Open-ended AT10 toothed belts, 32 mm wide, pull the moving slides of a cutting machine. Design the piece that holds one belt end down on a flat metal seat. The belt's back, 2 mm thick, lies on the seat, and its teeth, at 10 mm pitch, point away from it. The pull reaches 2,660 N, pretension and peak together, and rises and falls with each stroke; one tooth may carry 235 N. Each seat offers 165 mm along the belt and 70 mm across it, and can be drilled to suit. The fitter has only a spanner's access from the side. The belt must come out again for replacement. Eight are fitted per machine, so 240 a year.

The teeth decide the length: 2,660/235 asks for at least 12 in grip. Sixteen fit the seat, make the piece 160 mm long and bear 3,760 N.

It is sawn from 63.5 x 9.525 mm flat bar in 6061-T6, then milled in one set-up. A channel 33 mm wide and 1.8 mm deep takes the belt; being 0.2 mm shallower than the belt's back, it squeezes it against the seat. Sixteen pockets go 2.7 mm deeper, with a 4.8 mm floor and flanks sloping at 30°. Their rounded ends lie outside the belt's width, so every tooth bears across its full 32 mm. Both ends of the clamp fall between two teeth.

About 5 mm of metal remains over the pockets. Six 6.6 mm holes in two rows, 50 mm apart, take M6 hexagon screws, which a spanner reaches from the side. The piece is tumbled and anodised.

The model, in CadQuery:

```python
"""Belt clamp."""

import math
import cadquery as cq

BOTH = (-1, 1)
STANDING = (True, True, False)
CLEAR = {3: 3.4, 4: 4.5, 5: 5.5, 6: 6.6, 8: 9, 10: 11, 12: 13.5}
BELT_PITCH = 10
BELT_W = 32
BELT_T = 2
CLAMP_TEETH, CLAMP_W, CLAMP_T = 16, 63.5, 9.525
CLAMP_L, CLAMP_CHANNEL, CLAMP_DEPTH = CLAMP_TEETH * BELT_PITCH, BELT_W + 1, BELT_T - 0.2  # the channel squeezes the belt's back
TOOTH_W, TOOTH_H, TOOTH_FLANK = 4.8, 2.7, 30  # floor, depth and slope of a tooth's pocket
CLAMP_HOLES = [(x, sy * 25) for x in (-60, 0, 60) for sy in BOTH]


def tan(degrees):
    return math.tan(math.radians(degrees))


depth = CLAMP_DEPTH + TOOTH_H
mouth = TOOTH_W + 2 * depth * tan(TOOTH_FLANK)
channel = cq.Workplane("XY").box(CLAMP_L, CLAMP_CHANNEL, CLAMP_DEPTH, centered=STANDING)
clamp = (
    cq.Workplane("XY")
    .box(CLAMP_L, CLAMP_W, CLAMP_T, centered=STANDING)
    .cut(channel)
    # both ends of the clamp fall between two teeth
    .rarray(BELT_PITCH, 1, CLAMP_TEETH, 1)
    .slot2D(BELT_W + mouth, mouth, 90)
    .cutBlind(depth, taper=TOOTH_FLANK)
    .pushPoints(CLAMP_HOLES)
    .circle(CLEAR[6] / 2)
    .cutBlind(CLAMP_T)
)

result = clamp
```
